- Lifts one corner of a racing quadcopter, turning clockwise seen from above.
- Size class: 5 inch nominal diameter and 4.5 inch pitch.
- It sits on a flat, 11 mm wide motor face. A 5 mm shaft rises from that face, plain for 4.4 mm and then threaded M5. A nut clamps the hub from above, with its seat 7 mm over the face.
- The nearest fixed post is 70 mm from the shaft's axis.
- Gives up to 5.4 N of thrust at about 21,000 rpm.
- Hits gates and turf many times a week. Broken blades must not throw sharp splinters.
- Balance matters, because the motor's support resonates near hover speed.
- 4,000 a year.

Daily strikes point to polycarbonate, which bends a long way before it breaks. Moulding gives the twisted blades in one shot, and repeats their balance.

I use three blades, so each carries 1.8 N. Acting about 38 mm outside the hub, that bends a root some 12 mm wide and 2.3 thick with 1.8 x 38 / (12 x 2.3² / 6) = 6.5 MPa. Spin adds a pull to that. Thickness falls to 1.1 mm at the tip. Both edges keep 0.4 mm, and each blade thins late toward its tail, so the melt can fill it.

At radius 48 the blade rises 4.4 mm over 11.6, and 2π x 48 x 4.4 / 11.6 = 114 mm, the 4.5 inch pitch.

The hub is 13 mm wide with 1° of draft. Its lowest 4 mm is bored 5.02 to centre on the plain shank, and the rest opens to 5.2 to clear the thread. Six small pockets from below thin its 4 mm wall, which would otherwise sink.

The part in build123d (millimetres):

```python
"""Propeller CW."""

import math
from build123d import *

LEAD_IN = 0.3
HUB_D, HUB_H, HUB_DRAFT, BLADES = 13, 7, 1, 3
HUB_BORE, HUB_LAND, HUB_RELIEF = 5.02, 4, 5.2  # the land centres the hub on the plain shank, and the relief clears the thread
HUB_POCKET, HUB_POCKET_R, HUB_POCKET_DEPTH = 1.6, 4.5, 4
BLADE = [(3.5, -3.3, 4.2, 1.8, 5.0, 2.6), (7, -4.5, 6.5, 1.1, 5.8, 2.3), (11, -5.6, 7.9, 0.7, 6.1, 2.0), (16, -5.6, 8.6, 0.5, 6.3, 1.8),
         (23, -5.3, 9.2, 0.5, 6.4, 1.6), (31, -4.8, 9.5, 0.6, 6.5, 1.5), (40, -4.2, 9.1, 1.0, 6.5, 1.4), (48, -3.6, 8.0, 2.0, 6.4, 1.35),
         (55, -3.1, 6.5, 2.9, 6.1, 1.3), (60, -2.7, 5.0, 3.5, 5.9, 1.25), (62.3, -1.8, 3.7, 3.9, 5.6, 1.2), (63.5, -0.1, 1.9, 4.4, 5.0, 1.1)]
BLADE_CAMBER, BLADE_SECTIONS = 0.04, 36
BLADE_EDGE, BLADE_NOSE = 0.4, 0.2  # the land at both edges, and the share of the chord that the round nose takes
BLADE_TAIL = 5  # the power by which it thins to the tail: late, so that the melt fills it
CHORD_STATIONS = (0, 0.03, 0.12, 0.3, 0.6, 0.85, 1)
UP = (Align.CENTER, Align.CENTER, Align.MIN)


def section(points):
    """A half section (radius, z), to be revolved about z."""
    return Face(Wire.make_polygon([(r, 0, z) for r, z in points]))


def blade_rows():
    """Rows at even steps along the blade's edges, on a smooth curve through the given ones."""
    steps = [math.hypot(b[0] - a[0], b[2] - a[2]) for a, b in zip(BLADE, BLADE[1:])]
    rates = [[(v - u) / step for u, v in zip(a, b)] for a, b, step in zip(BLADE, BLADE[1:], steps)]
    slopes = [rates[0], *([2 * p * q / (p + q) if p * q > 0 else 0 for p, q in zip(a, b)] for a, b in zip(rates, rates[1:])), rates[-1]]
    rows = []
    for i in range(BLADE_SECTIONS):
        run, k = i * sum(steps) / (BLADE_SECTIONS - 1), 0
        while k < len(steps) - 1 and run > steps[k]:
            run, k = run - steps[k], k + 1
        t, h = run / steps[k], steps[k]
        rows.append([(1 + 2 * t) * (1 - t) ** 2 * a + t * (1 - t) ** 2 * h * p + t * t * (3 - 2 * t) * b + t * t * (t - 1) * h * q
                     for a, b, p, q in zip(BLADE[k], BLADE[k + 1], slopes[k], slopes[k + 1])])
    return rows


def fullness(f):
    """The share of the full thickness so far along the chord."""
    return math.sqrt(1 - (1 - f / BLADE_NOSE) ** 2) if f < BLADE_NOSE else 1 - ((f - BLADE_NOSE) / (1 - BLADE_NOSE)) ** BLADE_TAIL


def camber_line(row, hand):
    """Points from the leading to the trailing edge, each with the half thickness there."""
    radius, y_trail, y_lead, z_trail, z_lead, thick = row
    arch = BLADE_CAMBER * (y_lead - y_trail)
    return [(Vector(radius, hand * (y_lead + (y_trail - y_lead) * f), z_lead + (z_trail - z_lead) * f + 4 * arch * f * (1 - f)),
             (BLADE_EDGE + (thick - BLADE_EDGE) * fullness(f)) / 2) for f in CHORD_STATIONS]


def blade_curves(row, hand):
    """The blade's upper and lower side at one row, from the leading to the trailing edge."""
    return [Edge.make_spline([at + Vector(0, 0, side * half) for at, half in camber_line(row, hand)], parameters=[f ** 0.7 for f in CHORD_STATIONS]) for side in (1, -1)]


def aerofoil(row, hand):
    back, face = blade_curves(row, hand)
    return Face(Wire([back, Edge.make_line(back @ 1, face @ 1), face, Edge.make_line(face @ 0, back @ 0)]))


def hub_outside():
    with BuildPart() as hub:
        Cone(HUB_D / 2, HUB_D / 2 - HUB_H * math.tan(math.radians(HUB_DRAFT)), HUB_H, align=UP, rotation=(0, 0, 60))
    return hub.part


def hub_holes(height):
    """The bore up to that height, and the pockets that keep the hub's wall even."""
    with BuildPart() as holes:
        revolve(section([(0, 0), (HUB_BORE / 2 + LEAD_IN, 0), (HUB_BORE / 2, LEAD_IN), (HUB_BORE / 2, height), (0, height)]), Axis.Z)
        with PolarLocations(HUB_POCKET_R, 2 * BLADES):
            Cone(HUB_POCKET / 2, HUB_POCKET / 2 - 0.1, HUB_POCKET_DEPTH, align=UP)
    return holes.part


hand = -1

hub, holes = hub_outside(), hub_holes(HUB_H)
with BuildPart() as blade:
    loft([aerofoil(row, hand) for row in blade_rows()])
with BuildPart() as propeller:
    add(hub)
    with PolarLocations(0, BLADES):
        add(blade.part)
    add(holes, mode=Mode.SUBTRACT)
    with Locations((0, 0, HUB_LAND)):
        Cylinder(HUB_RELIEF / 2, HUB_H, align=UP, mode=Mode.SUBTRACT)

result = propeller.part
```
